I need the side plate of a camera fork, 400 a year, the same piece left and right. The datum is the tilt axis; "out" is from the fork's centre plane.

The fork's block has its side face 26 mm out and ends 70 mm behind the axis, with M2.5 screws 44 and 63 mm behind, 22.3 above and below. The camera's trunnion runs in a 15 x 21 x 4 bearing with a 15 x 1.5 O-ring inboard of it. The camera's flat is 25.5 mm out, and a 3 mm pin on it, 15 mm from the axis and straight ahead of it when the camera is level, stands 2 proud; it must stop the camera at 90 degrees each way from level.

Gears 3 mm wide run from 32.8 mm out, under a cover: an 8 mm bore idler 30 mm behind the axis, and a pinion 53.5 behind, whose bush has a 7.5 mm spigot and two M2 screws on a 13 mm circle. On the other side wires use that hole. The idler pushes with up to 480 N. A cap over it is held by an M3 screw.

The gears start 32.8 mm out, so the plate fills 26 to 32.5: 6.5 mm of 6061, milled. Its outline is symmetrical above and below, which lets one piece serve both sides.

The trunnion's bore steps down from outside: 20.98 mm for the bearing, 17.4 for the O-ring, then 15.2 through a 0.7 mm lip. On the inner face a half-circle slot, 3.4 wide and 2.5 deep, catches the camera's pin at both ends of its travel.

The idler's post is milled from the solid, 7.95 mm in diameter and 3.5 high, with a 0.3 mm collar that keeps the gear off the plate. At 480 N it sees 480 / (8 × 3) = 20 MPa under the gear, acceptable for slow, greased and brief slips. The cap's M3 thread in the post is blind, and a recess at its mouth takes an O-ring, so water at the screw stays out.

The model, in CadQuery:

```python
"""Cheek. x aft, y up or down, z outward from the centre plane. The tilt axis is at x = -126, y = 0."""

import math
import cadquery as cq

PITCH = {2: 0.4, 2.5: 0.45, 3: 0.5, 4: 0.7, 5: 0.8, 6: 1}  # ISO 261 coarse
CLEAR = {2: 2.2, 2.5: 2.7, 3: 3.4, 4: 4.5, 5: 5.5, 6: 6.6}
SCREW_SEAL = 4
POCKET = 0.75
PRESS = 0.02
FORK_REAR = -56
FORK_W = 52
TILT_Y = -126
HEAD_M = 0.5
PINION_TEETH = 14
IDLER_TEETH = 80
TILT_TEETH = 40
HEAD_MOTOR_PCD = 13
TILT_BUSH_SPIGOT = 7.5
IDLER_Y = TILT_Y + HEAD_M * (IDLER_TEETH + TILT_TEETH) / 2
TILT_MOTOR_Y = IDLER_Y + HEAD_M * (IDLER_TEETH + PINION_TEETH) / 2
CHEEK_H = 54
CHEEK_NOSE_R = 21
CHEEK_T = 6.5
COVER_ROOM = 3.5
CHEEK_X, COVER_X = FORK_W / 2, FORK_W / 2 + CHEEK_T
CHEEK_HOLES = [(y, z) for y in (-63, -82) for z in (22.3, -22.3)]
POST_D = 8
CHEEK_CAP_DRAW = 0.1  # the cap stands so far off its post, and its screw draws it down like a spring: it clamps the cover's nose on the seal
TILT_BEARING = (15, 21, 4)
STOP_R = 15
STOP_ANGLE = 90
STOP_SLOT_W = 3.4


def polar(x, y, r, angle):
    return (x + r * math.cos(math.radians(angle)), y + r * math.sin(math.radians(angle)))


def hull(circles, z):
    """The outline of a band round circles (x, y, radius), which are listed anticlockwise."""
    ways = []
    for (ax, ay, ra), (bx, by, rb) in zip(circles, circles[1:] + circles[:1]):
        dx, dy = bx - ax, by - ay
        ways.append(math.degrees(math.atan2(dy, dx) - math.acos((ra - rb) / math.hypot(dx, dy))))
    outline = cq.Workplane("XY", origin=(0, 0, z)).moveTo(*polar(*circles[0], ways[-1]))
    for k, way in enumerate(ways):
        turn = (way - ways[k - 1]) % 360
        outline = outline.threePointArc(polar(*circles[k], ways[k - 1] + turn / 2), polar(*circles[k], way))
        if k < len(circles) - 1:
            outline = outline.lineTo(*polar(*circles[k + 1], way))
    return outline.close()


HEAD_MOTOR_HOLES = [(TILT_MOTOR_Y, y) for y in (HEAD_MOTOR_PCD / 2, -HEAD_MOTOR_PCD / 2)]
CHEEK_OUTLINE = [(FORK_REAR - 2, 2 - CHEEK_H / 2, 2), (FORK_REAR - 2, CHEEK_H / 2 - 2, 2), (IDLER_Y, 0, CHEEK_H / 2), (TILT_Y, 0, CHEEK_NOSE_R), (IDLER_Y, 0, CHEEK_H / 2)]
POST = (IDLER_Y, 0)
TRUNNION = (TILT_Y, 0)

cheek = (
    hull(CHEEK_OUTLINE, CHEEK_X)
    .extrude(CHEEK_T)
    .copyWorkplane(cq.Workplane("XY", origin=(0, 0, COVER_X)))
    .pushPoints([POST])
    .circle(POST_D / 2 - 0.025)
    .extrude(COVER_ROOM)
    .pushPoints([POST])
    .circle(POST_D / 2 + 2)
    .extrude(0.3)
    .pushPoints([TRUNNION])
    .hole(TILT_BEARING[1] - PRESS, TILT_BEARING[2])
    .pushPoints([TRUNNION])
    .hole(TILT_BEARING[0] + 2.4, TILT_BEARING[2] + 1.8)  # O-ring
    .pushPoints([TRUNNION])
    .hole(TILT_BEARING[0] + 0.2)
    .pushPoints([(TILT_MOTOR_Y, 0)])
    .hole(TILT_BUSH_SPIGOT)
    .pushPoints(HEAD_MOTOR_HOLES)
    .cskHole(CLEAR[2], 2 * 1.12 * 2, 90)  # for ISO 10642 heads
    .pushPoints(CHEEK_HOLES)
    .hole(CLEAR[2.5])
)

# M3 blind thread in the post; its tap drill goes two pitches deeper
cheek = (
    cheek.copyWorkplane(cq.Workplane("XY", origin=(0, 0, COVER_X + COVER_ROOM)))
    .pushPoints([POST])
    .hole(3, 6)
    .pushPoints([POST])
    .hole(3 - PITCH[3], 6 + 2 * PITCH[3])
    .pushPoints([POST])
    .hole(SCREW_SEAL + 2, POCKET - CHEEK_CAP_DRAW / 2)  # its O-ring seals over the cap's whole travel
)

# the camera's stop pin runs here
inner, outer = STOP_R - STOP_SLOT_W / 2, STOP_R + STOP_SLOT_W / 2
start, end = 180 - STOP_ANGLE, 180 + STOP_ANGLE
stop_slot = (
    cq.Workplane("XY", origin=(0, 0, CHEEK_X))
    .moveTo(*polar(*TRUNNION, outer, start))
    .threePointArc(polar(*TRUNNION, outer, 180), polar(*TRUNNION, outer, end))
    .tangentArcPoint(polar(*TRUNNION, inner, end), relative=False)
    .threePointArc(polar(*TRUNNION, inner, 180), polar(*TRUNNION, inner, start))
    .tangentArcPoint(polar(*TRUNNION, outer, start), relative=False)
    .close()
    .extrude(2.5)
)

result = cheek.cut(stop_slot)
```
